- Lifts crown caps, 32 mm across and 6 mm high, from the tail end of a folding cutlery handle.
- Datum: its own pivot, a 2.5 mm rivet. Folded, y runs toward the handle's front and x toward the spine. It opens 180° by the belly.
- It turns in a 1.6 mm layer between two plates. On the belly side both are cut back to x = 1 to 3 from y = 23 to y = 40, where a finger gets at the tool.
- A spring pad presses 3.2 mm from the pivot, on a face turned 20° from x toward y. The pad ends 2 mm past the pivot toward the tail, and that end is the open stop.
- Folded, it can rest on the spring's arm, whose edge runs from (3, 5.5) to (14.5, 10.5).
- A 4 mm stud head stands at (8.5, 26) and slides to (8.5, 30). The layer is free up to y = 46.
- Opening a cap puts 2 N m on the pivot, from a hand 80 mm back along the handle, and pushes toward the open stop.
- A fingernail must get it out with under 15 N.
- Wet use; 100,000 a year.

All the work is in one plane, so a flat blank is enough: 1.5 mm 420 stainless, pierced and blanked, then hardened to 48 HRC, nicked and polished.

The hook goes under the cap's skirt and the nose bears on its top, about 14 mm further out. A hand's 25 N at 80 mm puts (2,000 + 25 x 32.5) / 14 = 200 N on the hook. Some 4 mm above a root 2.5 mm wide, that is 200 x 4 / (1.5 x 2.5² / 6) = 510 MPa, under half the yield at this hardness. Its face leans in 13°, so the skirt can't slide off as the handle rises.

The tang is small, with corners rounded to 1.7 mm that lift the spring only 0.6 mm. A short tool gives the finger little leverage, and a higher corner would make it too stiff. I expect about 13 N at the nail nick, which is ground 0.45 mm deep near the back.

The hook's rounded tip ends just under y = 20, 4 mm short of the stud's head. A kick beside the tang lands on the spring's arm and stops the folded tool.

CAD program (CadQuery, mm):

```python
"""Cap lifter."""

import math

import cadquery as cq

TOOL_T = 1.5
PIVOT = (0, 0)
HOLE_D = 2.6
LIFTER_FLAT, LIFTER_SHOULDER, LIFTER_BACK, LIFTER_CAM_R = 3.2, 2, 7, 1.7
LIFTER_LEAN = 20  # its tang lies square to the end of the handle
STOP_PLAY = 0.08  # between a shoulder and the spring's tip, so that the pad seats first
NICK_R, NICK_W, NICK_DEPTH = 30, 2, 0.45
LIFTER_NICK = (-5.5, 35)
LIFTER_KICK = [(5.3, 6.5, 2), (9.5, 8.4, 1.5)]
LIFTER_HOOK = [(9.5, 18, 3), (5.6, 21, 0.8), (7, 15, 1), (-1.5, 15, 3)]  # its face leans in by 13 degrees and keeps under the cap's skirt
LIFTER_NOSE = [(-1.5, 27, 5), (1.5, 31, 2), (1.5, 34, 2), (-3, 42, 2), (-7, 42, 2)]


def turned(corners, angle):
    c, s = math.cos(math.radians(angle)), math.sin(math.radians(angle))
    return [(x * c - y * s, x * s + y * c, r) for x, y, r in corners]


def tang(flat, shoulder, back, cam):
    """A tool's root: stop shoulder, the flat that the spring holds open, cam, and the flat that it holds shut."""
    stop = shoulder + STOP_PLAY
    return [(-back, stop, 0.8), (-flat, stop, 0.3), (-flat, -flat, cam), (flat, -flat, cam)]


def plate(corners, thickness):
    """A plate from corners, each rounded to its radius."""
    body = cq.Workplane("XY").polyline([c[:2] for c in corners]).close().extrude(thickness)
    for x, y, r in corners:
        body = body.edges("|Z").edges(cq.selectors.NearestToPointSelector((x, y, thickness / 2))).fillet(r)
    return body


def nick(x, y, z):
    """The wheel that cuts a nail nick, with its axis at y, z and its near side at x."""
    return cq.Workplane("YZ", origin=(x, y, z)).circle(NICK_R).extrude(NICK_W)


root = tang(LIFTER_FLAT, LIFTER_SHOULDER, LIFTER_BACK, LIFTER_CAM_R) + [(LIFTER_FLAT, 5.2, 1)]
lifter_outline = turned(root, LIFTER_LEAN) + LIFTER_KICK + LIFTER_HOOK + LIFTER_NOSE

result = (
    plate(lifter_outline, TOOL_T)
    .faces(">Z")
    .workplane(origin=(*PIVOT, TOOL_T))
    .hole(HOLE_D)
    .cut(nick(*LIFTER_NICK, TOOL_T + NICK_R - NICK_DEPTH))
)
```
